Design the lid of a drawer cabinet 425 mm wide and 400 mm deep, which must carry 300 N, such as a 30 kg printer. The datum is the middle of the cabinet's upper rim, and the lid may rise 25 mm above it. M4 screws come up from inside at 203.5 mm to either side, 110 mm ahead of and behind the middle, and at 100 mm to either side, 189.5 mm back. Upright lips 8 mm high stand on the rim, 195 mm out at the sides and 178 mm back. At the front there are no screws: a rail, with its underside 1.1 mm above the rim and its edge 1.1 mm behind the front face, has to hold the lid down. The top drawer's lock cam rises through that rail 13 mm behind the face. A separate hat section 15.6 mm deep will stiffen the middle. Hands touch every edge; 20,000 are made yearly.

An inverted tray of 0.7 mm steel, 25 mm deep, gives the plate stiff edges and keeps most raw ones away from hands. At the front an 8 mm return hooks under the rail. It stops there because one as deep as the 21 mm rear return would block the lock cam at 13 mm.

Side returns 260 mm long and a rear return 21 mm deep lie on the rim outside its lips. They carry the six screw collars, each 2.0 mm long, which gives 2.9 turns where bare sheet would hold only one. All the screws stay hidden inside.

The corners close with 20 mm laps over the side flanges, which are set in by 1.0 mm so that the laps finish flush with the cabinet's 425 mm. The lid is blanked in a die, folded on a brake with the lapped ends last, spot-welded at the laps and powder coated. In 0.6 mm sheet, local yielding is expected from about 280 N, which misses the 300 N by 20 N, so the sheet is 0.7 mm thick. Bending strength grows with the square of the thickness, which gives about 380 N, and the front return still clears the rail by 0.4 mm. A loaded sample has to confirm it.

The part in CadQuery (millimetres):

```python
"""Top panel. An inverted tray; its corner laps are spot-welded to its side flanges. Origin: middle of its underside."""

import cadquery as cq

W = 425
D = 400
BAR = 25
LAP, LAP_DROP, LAP_R = 20, 6.5, 3                        # corner laps of the top
T = 0.7                                                  # 0.6 would yield locally under the 300 N
SEAM = 0.3
CORNER = 1.5
RELIEF = 1
POST_D = 21
FLANGE = 18
TOP_RETURN, TOP_RETURN_L, TOP_HOOK = 16, 260, 8          # side returns of the top, and its front return under the rail
PILOT = 3.65
COLLAR_H = 1.3
TOP_SCREW_X, TOP_SCREW_Y = 100, 90
TOP_SCREWS = [*((s * (W / 2 - FLANGE / 2), y) for s in (1, -1) for y in (TOP_SCREW_Y, D - TOP_SCREW_Y)),
              *((s * TOP_SCREW_X, D - POST_D / 2) for s in (1, -1))]


def folded(plane, points, start, end, t=T):
    """Sheet bent square: its section lies left of the points in plane, and runs from start to end on the third axis."""
    path = [cq.Vector(*p) for p in points]
    left = [cq.Vector(a.y - b.y, b.x - a.x).normalized() for a, b in zip(path, path[1:])]
    other = [p + n * t for p, n in zip(path, [left[0], *(a + b for a, b in zip(left, left[1:])), left[-1]])]
    section = cq.Workplane(plane)
    way = sum(section.plane.zDir.toTuple())              # 1 or -1: the normal may point down its axis
    section = section.workplane(offset=way * start)
    length = way * (end - start)
    sheet = section.polyline([(p.x, p.y) for p in path + other[::-1]]).close().extrude(length)
    for outside, inside in zip(path[1:-1], other[1:-1]):
        for corner, radius in ((inside, t), (outside, 2 * t)):
            middle = section.plane.toWorldCoords((corner.x, corner.y, length / 2))
            sheet = sheet.edges(cq.selectors.NearestToPointSelector(middle.toTuple())).fillet(radius)
    return sheet


def block(xs, ys, zs):
    """A box between two values on each axis."""
    spans = (xs, ys, zs)
    return cq.Workplane("XY").box(*(b - a for a, b in spans), centered=False).translate(tuple(a for a, _ in spans))


x, y = W / 2 - T - SEAM, D / 2
lap = (
    cq.Workplane("YZ", origin=(W / 2, 0, 0))
    .polyline([(y - LAP, 0), (y - CORNER, 0), (y - CORNER, BAR - CORNER), (y - LAP_DROP, BAR - LAP_DROP), (y - LAP, BAR - LAP_DROP)])
    .close()
    .extrude(-T)
    .edges("|X").edges("<Y").edges(">Z")
    .fillet(LAP_R)
)
top = (
    folded("YZ", [(y - POST_D, 0), (y, 0), (y, BAR), (0, BAR)], 0, x - CORNER)
    .union(folded("XZ", [(x, CORNER), (x, BAR), (0, BAR)], 0, y - CORNER))
    .union(folded("XZ", [(W / 2 - TOP_RETURN, 0), (x, 0), (x, BAR / 2)], 0, TOP_RETURN_L / 2))
    .union(block((x - T, x), (TOP_RETURN_L / 2 + RELIEF, y - CORNER), (0, CORNER)))
    .union(folded("XY", [(W / 2, y - CORNER), (W / 2, y), (x - CORNER, y)], CORNER, BAR - CORNER))
    .union(lap)
    .mirror("YZ", union=True)
    .mirror("XZ", union=True)
    .cut(block((-x, x), (TOP_HOOK - y, POST_D - y), (0, T)))
)

# a screw collar at each screw
seats = [(u, v - y) for u, v in TOP_SCREWS]
collars = cq.Workplane("XY", origin=(0, 0, T)).pushPoints(seats).circle((PILOT + T) / 2).extrude(COLLAR_H)
pilots = cq.Workplane("XY", origin=(0, 0, -T)).pushPoints(seats).circle(PILOT / 2).extrude(COLLAR_H + 3 * T)

result = top.union(collars).cut(pilots)
```
